This piece holds the servo that drives a small robot's lift screw through a toothed belt. It bridges the two legs of a milled block.

Requirements, from the motor axis in its middle position, with x toward the screw:
- Motor above: 40 mm square, pilot 30 mm across and 2.5 mm high, four M4 clearance holes on a 46 mm circle at 45°. Its screws come from above and reach 4 mm below its flange. It weighs 0.7 kg.
- Legs below: tops level, from y = 36 to 50 mm on both sides, with M5 threads at x = ±13, y = ±43 mm.
- The motor must shift 2 mm each way along x to tension the belt.
- A wall of the block stands at x = 28 mm.
- The pulley's hub ends 0.5 mm under the legs' top level. Belt pull is up to 100 N, 14 mm below that level.
- Indoors, dusty. 400 a year.

The plate has to span 72 mm between the legs, locate the motor and let it slide. A flat piece does all three, so it is laser cut from 4.76 mm 6061 and needs no bend.

The belt's 100 N acts 16 mm below the plate's middle and makes only 1.6 N·m, so strength doesn't set the thickness. The four M4 threads do: they are tapped in the plate itself, and the screws' 4 mm of reach stays inside it. No nuts have to be held underneath.

A 30.3 mm hole takes the pilot. The four M5 slots have end centres 4 mm apart along x, which gives the 2 mm each way. At 48 mm long, the plate still clears the wall by 2 mm when pushed fully toward it. It is 104 mm wide, leaving 6 mm of metal outside each slot. The corners are rounded to 8 mm.

The model, in build123d:

```python
"""Lift motor plate."""

import math
from build123d import *

def sin(angle):
    return math.sin(math.radians(angle))


def cos(angle):
    return math.cos(math.radians(angle))


def polar(radius, angle):
    return (radius * cos(angle), radius * sin(angle))


def ring(radius, count, start=0):
    return [polar(radius, start + 360 * k / count) for k in range(count)]


def corners(x, y, about=(0, 0)):
    return [(about[0] + sx * x, about[1] + sy * y) for sx, sy in ((1, 1), (-1, 1), (-1, -1), (1, -1))]


PLATE = 4.76
CLEAR = {3: 3.4, 4: 4.5, 5: 5.5, 6: 6.6, 8: 9, 10: 11}
BRIDGE_HALF = 50
BRIDGE_LEG = 14
LEG_Y = BRIDGE_HALF - BRIDGE_LEG / 2
LIFT_MOTOR_SCREWS, LIFT_PLATE_SLOTS = ring(23, 4, 45), corners(13, LEG_Y)
HUNG = (Align.CENTER, Align.CENTER, Align.MAX)
CUT = Mode.SUBTRACT


def holes(points, d, depth=None, on=Plane.XY):
    """Holes into the plane, or right through."""
    with Locations(*(on.location * Pos(*p) for p in points)):
        if depth:
            Cylinder(d / 2, depth, align=HUNG, mode=CUT)
        else:
            Cylinder(d / 2, 1000, mode=CUT)


def motor_plate(length, width, pilot, slots):
    """The slots let the motor move 2 each way to tension its belt."""
    with BuildPart() as plate:
        with BuildSketch():
            RectangleRounded(length, width, 8)
            Circle(pilot / 2, mode=CUT)
            with Locations(*slots):
                SlotCenterToCenter(4, CLEAR[5], mode=CUT)
        extrude(amount=PLATE)
    return plate.part


with BuildPart() as plate:
    add(motor_plate(48, 2 * BRIDGE_HALF + 4, 30.3, LIFT_PLATE_SLOTS))
    holes(LIFT_MOTOR_SCREWS, 4)

result = plate.part
```
